- Closes the terminal box on top of a servo motor; fitters remove it to reach the plugs inside.
- Datum: the tops of the box's four collars, z 0; x and y from the box's middle.
- Collars: 5 mm across, tapped M3, at (±35.3, −35.3) and (±35.3, 29.5). They stand 1 mm above the rim, and a sponge gasket fills that gap.
- Box: 80 mm square outside. At the rim its bosses leave x ±31 free, and its walls leave y −37 to 32.
- Leads inside loop up to z 0.6.
- Room above: 16 mm.
- Knocks from tools, splashes (IP54), about 95 °C.
- It must conduct to the box for earthing.
- 5,000 a year.

Earthing and knocks call for metal, and the hollow, lip and recesses call for a casting. The lid is die-cast in A380 to final size, with no machining.

It is 80 square and 4.5 thick at the edge, where it bears on the collars and presses the gasket. The middle is hollowed to a skin of 2.5, which saves weight and gives the leads 2 mm of height where they need 0.6.

A lip 2.5 deep hangs below and centres the lid. It measures 61.2 × 68.2, which leaves 0.4 to the bosses and walls. As the free space isn't central, the lip sits 2.5 off the middle, and the lid won't go on back to front.

The screws sit in recesses 6.5 wide and 2.4 deep, which take a 6 mm toothed washer. The washer bites into the metal for the earth path. The pan heads stand only 0.4 proud.

The part in FreeCAD (millimetres):

```python
"""Lid."""

import math

import FreeCAD as App
import Part
from FreeCAD import Vector

DRAFT_IN = 2
DRAFT_POCKET = 3
CAST_R = 1.5
BOX_W = 80
BOX_R = 2
BOX_WALL = 3
PLUG_PAD_T = 8
LID_T, LID_EDGE_R, LID_RECESS_D, LID_RECESS_DEPTH = 4.5, 0.8, 6.5, 2.4
LID_SCREWS = [(x, y) for x in (-35.3, 35.3) for y in (-35.3, 29.5)]
LID_BOSS_D = 8.6
LID_SKIN, LID_LIP_W, LID_LIP_H, LID_LIP_PLAY = 2.5, 1.8, 2.5, 0.4
LID_LIP_X = 2 * (LID_SCREWS[-1][0] - LID_LIP_PLAY) - LID_BOSS_D
LID_LIP_Y, LID_LIP_AT = BOX_W - BOX_WALL - PLUG_PAD_T - 2 * LID_LIP_PLAY, (BOX_WALL - PLUG_PAD_T) / 2
CLEAR = {3: 3.4, 4: 4.5}


def rounded_wire(width, depth, r, y, z):
    """A rounded rectangle centred on (0, y) at height z."""
    a, b = width / 2, depth / 2
    up = Vector(0, 0, 1)
    return Part.Wire([
        Part.makeLine(Vector(-a + r, y - b, z), Vector(a - r, y - b, z)),
        Part.makeCircle(r, Vector(a - r, y - b + r, z), up, 270, 360),
        Part.makeLine(Vector(a, y - b + r, z), Vector(a, y + b - r, z)),
        Part.makeCircle(r, Vector(a - r, y + b - r, z), up, 0, 90),
        Part.makeLine(Vector(a - r, y + b, z), Vector(-a + r, y + b, z)),
        Part.makeCircle(r, Vector(-a + r, y + b - r, z), up, 90, 180),
        Part.makeLine(Vector(-a, y + b - r, z), Vector(-a, y - b + r, z)),
        Part.makeCircle(r, Vector(-a + r, y - b + r, z), up, 180, 270),
    ])


def drafted_block(width, depth, r, y, z, height, draft):
    """A rounded block that narrows by the draft from z to z + height."""
    inset = abs(height) * math.tan(math.radians(draft))
    start = rounded_wire(width, depth, r, y, z)
    end = rounded_wire(width - 2 * inset, depth - 2 * inset, r - inset, y, z + height)
    return Part.makeLoft([start, end], True, True)


def drafted_hole(r, x, y, top, depth):
    """A round hole of radius r at its top that narrows downwards."""
    r_low = r - depth * math.tan(math.radians(DRAFT_POCKET))
    return Part.makeCone(r_low, r, depth, Vector(x, y, top - depth))


lid = drafted_block(BOX_W, BOX_W, BOX_R, 0, 0, LID_T, DRAFT_IN)
lid = lid.makeFillet(LID_EDGE_R, [e for e in lid.Edges if abs(e.CenterOfMass.z - LID_T) < 1e-4])

# a lip that centres it between the box's walls and bosses, and the hollow inside the lip
lip = drafted_block(LID_LIP_X, LID_LIP_Y, LID_LIP_W + CAST_R, LID_LIP_AT, 0, -LID_LIP_H, DRAFT_POCKET)
lid = lid.fuse(lip).removeSplitter()
lip_root = [
    e for e in lid.Edges
    if abs(e.CenterOfMass.z) < 1e-4
    and abs(e.CenterOfMass.x) < LID_LIP_X / 2 + 0.01
    and abs(e.CenterOfMass.y) < BOX_W / 2 - 1
]
lid = lid.makeFillet(0.5, lip_root)

hollow = drafted_block(
    LID_LIP_X - 2 * LID_LIP_W, LID_LIP_Y - 2 * LID_LIP_W, CAST_R,
    LID_LIP_AT, -LID_LIP_H, LID_LIP_H + LID_T - LID_SKIN, DRAFT_POCKET,
)
lid = lid.cut(hollow)
lid = lid.makeFillet(1, [e for e in lid.Edges if abs(e.CenterOfMass.z - (LID_T - LID_SKIN)) < 1e-4])

for x, y in LID_SCREWS:
    lid = lid.cut(drafted_hole(LID_RECESS_D / 2, x, y, LID_T, LID_RECESS_DEPTH))
    lid = lid.cut(drafted_hole(CLEAR[3] / 2 + 0.1, x, y, LID_T - LID_RECESS_DEPTH, LID_T - LID_RECESS_DEPTH))

result = lid.removeSplitter()
Part.show(result)
```
